- Job: backs two rubber safety edges round the front of a small indoor robot's base.
- Datum: floor level, on the robot's vertical centre axis; front is −y.
- Above: a 6 mm steel chassis plate, radius 242, underside at z = 70.
- The edges are 15 thick and 14 high, and stick to a face of radius 228, at z = 13 to 27 and 51 to 65.
- Together with the edges it must cover the wheels' tracks, which reach x = ±210.
- Inside: swivelling casters sweep out to radius 222.
- Each edge has thin 2 mm leads at its back, which go to a 12 mm hole in the chassis at (−30, −213).
- Load: up to 210 N inward on the lower edge, when the robot drives against something.
- Mopped floors. 120 a year.

The edges need a firm, smooth arc, so I roll a laser-cut strip of 3 mm mild steel and weld it under the chassis. With an outside radius of 228 its inside is at 225, 3 mm clear of the casters. Bare steel would rust over mopped floors, so it is painted after welding, before the edges are stuck on.

To cover x = 210 at the edges' outer radius of 243 takes 60 degrees each side; I give it 65, so 130 in all. It is 57 mm high, from the chassis down to z = 13, and backs both edges over their full height.

At 210 N the lower edge pushes 50 mm below the plate. Taken over 100 mm of band that is 10.5 N m on a section modulus of 150 mm³, or 70 MPa, well under the yield of 235. Two 7 mm holes, one behind each edge and in line with the chassis hole, let the leads through.

The part in FreeCAD (millimetres):

```python
"""Bumper band. Its lower edge is z = 0, which is 13 above the floor."""

import FreeCAD as App
import Part
from FreeCAD import Vector

CHASSIS_Z = 70
BAND_R, BAND_T, BAND_Z, BAND_ANGLE, BAND_WAY = 225, 3, 13, 130, 7
EDGE, EDGE_Z = (15, 14), (BAND_Z, 51)
TAPE_Y = -110
TAG_Y = -172
CHASSIS_WAYS = [(-30, TAPE_Y), (0, TAG_Y), (-30, -213)]


def rod(d, start, way, long):
    return Part.makeCylinder(d / 2, long, Vector(*start), Vector(*way))


def arc_bar(r0, r1, high, angle):
    """A piece of a ring, centred on -y."""
    sector = Part.makeCylinder(r1, high, Vector(0, 0, 0), Vector(0, 0, 1), angle)
    sector.rotate(Vector(0, 0, 0), Vector(0, 0, 1), -90 - angle / 2)
    return sector.cut(Part.makeCylinder(r0, high))


BAND_WAY_Z = [z + EDGE[1] / 2 for z in EDGE_Z]

band = arc_bar(BAND_R, BAND_R + BAND_T, CHASSIS_Z - BAND_Z, BAND_ANGLE)
result = band.cut([rod(BAND_WAY, (0, 0, z - BAND_Z), (*CHASSIS_WAYS[2], 0), 300) for z in BAND_WAY_Z])
Part.show(result)
```
